- Carries the switchgear in a cabinet 367 wide inside, facing a rear door.
- It may fill heights from 240 to 940 above the floor, and is fixed to the side walls for good.
- Two 35 mm rails, 264 long, screws 253 apart. Units on the upper one are up to 125 high, on the lower one up to 100, and wires run between.
- Screwed on directly, each with one M4 above and one below: power supply 84 wide, screws 244 apart; controller 70, 214; braking resistor 60, 229; small resistor 16, 64.
- One M4 earth screw.
- All together about 11 kg, fitted from the door's side only.
- 300 a year.

With 11 kg on it and no access from behind, the plate needs stiff edges and fixed threads. It is DC01, 2 mm thick, 680 high, laser-cut and bent. A 25 mm lip on each side stiffens it and gives a face for plug welds to the walls. A plain lip would leave these welds no hole to fill, so each lip has four of 8 mm, 200 apart and 11 from its free edge, which keeps them 6 clear of the bend. They are filled from the door's side, onto the wall behind, so the walls need no holes.

All thirteen screws are M4. Two millimetres hold too little thread, so each 5.4 mm hole takes a clinch nut, pressed in from behind before the plate is welded in.

The rails are 160 apart, at 820 and 660 above the floor. That leaves 47 mm between a 125 high unit and a 100 high one for wiring. The heavy supply, the controller and the braking resistor stand side by side below, with the small resistor between supply and controller, and the earth screw just above the supply.

The model, in build123d:

```python
"""Mounting plate."""

import math
from functools import cache
from build123d import *

CLINCH = {3: (4.2, 6.3), 4: (5.4, 7.9)}  # self-clinching nuts: hole and body
SHEET = 1.5
CABINET_W = 370
EARTH_AT = (88, 590)
PANEL_Y, PANEL_Z, PANEL_T, PANEL_LIP, RAIL_L, RAIL_Z = 400, (250, 930), 2, 25, 260, (820, 660)
PANEL_UNITS = {"Drive supply": (-82, 430, (84, 230, 180)), "Controller": (15, 430, (70, 200, 160)), "Brake resistor": (95, 430, (60, 215, 30)),
               "Precharge resistor": (-30, 500, (16, 50, 16))}
WELD_HOLE, WELD_EDGE, WELD_Z = 8, 11, (290, 490, 690, 890)  # plug welds through the lips, onto the cabinet's walls
DOWN = (Align.CENTER, Align.CENTER, Align.MAX)


def frame(origin, x, z):
    return Plane(origin, x_dir=x, z_dir=z).location


def drill(places, d, depth, above=0):
    with Locations(*[at * Pos(0, 0, above) for at in places]):
        Cylinder(d / 2, depth + above, align=DOWN, mode=Mode.SUBTRACT)


def folded(points, t, r, z0, z1, plane=Plane.XY):
    """A bent sheet: its middle line through the points, with inside radius r, from z0 to z1 across the plane."""
    with BuildSketch(plane.offset(z0)) as section:
        with BuildLine():
            FilletPolyline(*points, radius=r + t / 2)
            offset(amount=t / 2, side=Side.BOTH, kind=Kind.INTERSECTION)
        make_face()
        for end, inner in ((points[0], points[1]), (points[-1], points[-2])):
            way = (Vector(end) - Vector(inner)).normalized()
            with Locations(Location(Vector(end) + way * t / 2, math.degrees(math.atan2(way.Y, way.X)))):
                Rectangle(t, 1.5 * t, mode=Mode.SUBTRACT)
    extrude(section.sketch, z1 - z0, dir=plane.z_dir)


INSIDE_X = CABINET_W / 2 - SHEET


def rail_screws(z):
    return [Pos(side * (RAIL_L / 2 - 3.5), 0, z) for side in (-1, 1)]


def ear_screws(size, z):
    return [Pos(0, side * (size[1] / 2 + 7), z) for side in (-1, 1)]


PANEL = frame((0, PANEL_Y + PANEL_T, 0), (-1, 0, 0), (0, 1, 0))
PANEL_HOLES = [PANEL * at for at in (*(Pos(0, z, 0) * p for z in RAIL_Z for p in rail_screws(0)), *(Pos(-x, z, 0) * p for x, z, size in PANEL_UNITS.values() for p in ear_screws(size, 0)), Pos(*EARTH_AT, 0))]


@cache
def make_panel():
    """The mounting plate behind the door."""
    x, y = INSIDE_X - PANEL_T / 2, PANEL_Y + PANEL_T / 2
    with BuildPart() as panel:
        folded([(-x, PANEL_Y + PANEL_LIP), (-x, y), (x, y), (x, PANEL_Y + PANEL_LIP)], PANEL_T, 2, *PANEL_Z)
        drill(PANEL_HOLES, CLINCH[4][0], PANEL_T)
        drill([Pos(side * INSIDE_X, PANEL_Y + PANEL_LIP - WELD_EDGE, z) * Rot(0, 90 * side, 0) for side in (-1, 1) for z in WELD_Z], WELD_HOLE, PANEL_T)
    return panel.part


result = make_panel()
```
